- Holds a shelf at its height on a rack post. Users move it by hand, without tools, to suit other test tubes.
- Post: 9.525 mm diameter, with grooves 4.8 mm wide and 7.5 mm diameter at the floor.
- Shelf: rests on it, or lies under it, with a 9.8 mm hole round the post.
- Slides on from the side, between two rows of tubes 20 mm apart, centred on the post.
- Force on and off: 5 to 20 N.
- Carries up to 7.5 N along the post.
- Solvent splashes; easy to see and find.
- 12,000 a year.

This is a snap ring with one side open. It is moulded flat in red PP, which bends without cracking and is cheap at 12,000 a year.

The bore is 7.5 mm, the groove's floor, so a seated clip is unstressed. The jaws stand 6.9 mm apart and spread 0.6 mm in all as they pass. I estimate 10 N to push on and 13 to pull off, to be confirmed on first samples after repeated use. Strain at the inside of the back is about 1.6%, so a slight set is likely at first.

A mouth flaring to about 8.3 mm finds the groove. The ring is 13.5 mm outside, so it covers the edge of the shelf's 9.8 mm hole by 1.85 mm, except at its mouth, yet leaves 3.25 mm to the tubes on each side. At 4 mm thick it slips easily into the 4.8 mm groove. It bears on about 18 mm² of the groove's shoulder, 0.4 MPa at full load. Half a degree of draft frees it from the mould.

The model, in build123d:

```python
"""Clip."""

from build123d import *

DRAFT = 0.5
CLIP_D, CLIP_T, CLIP_GAP, CLIP_MOUTH = 13.5, 4, 6.9, 9  # the gap between its jaws spreads over the floor of the post's groove
GROOVE_D = 7.5

throat = GROOVE_D / 3
with BuildPart() as clip:
    with BuildSketch():
        Circle(CLIP_D / 2)
        Circle(GROOVE_D / 2, mode=Mode.SUBTRACT)
        jaw = [(0, CLIP_GAP / 2), (throat, CLIP_GAP / 2), (CLIP_D / 2, CLIP_MOUTH / 2)]
        Polygon(*[(x, -y) for x, y in jaw], *reversed(jaw), align=None, mode=Mode.SUBTRACT)
    extrude(amount=CLIP_T, taper=DRAFT)

result = clip.part
```
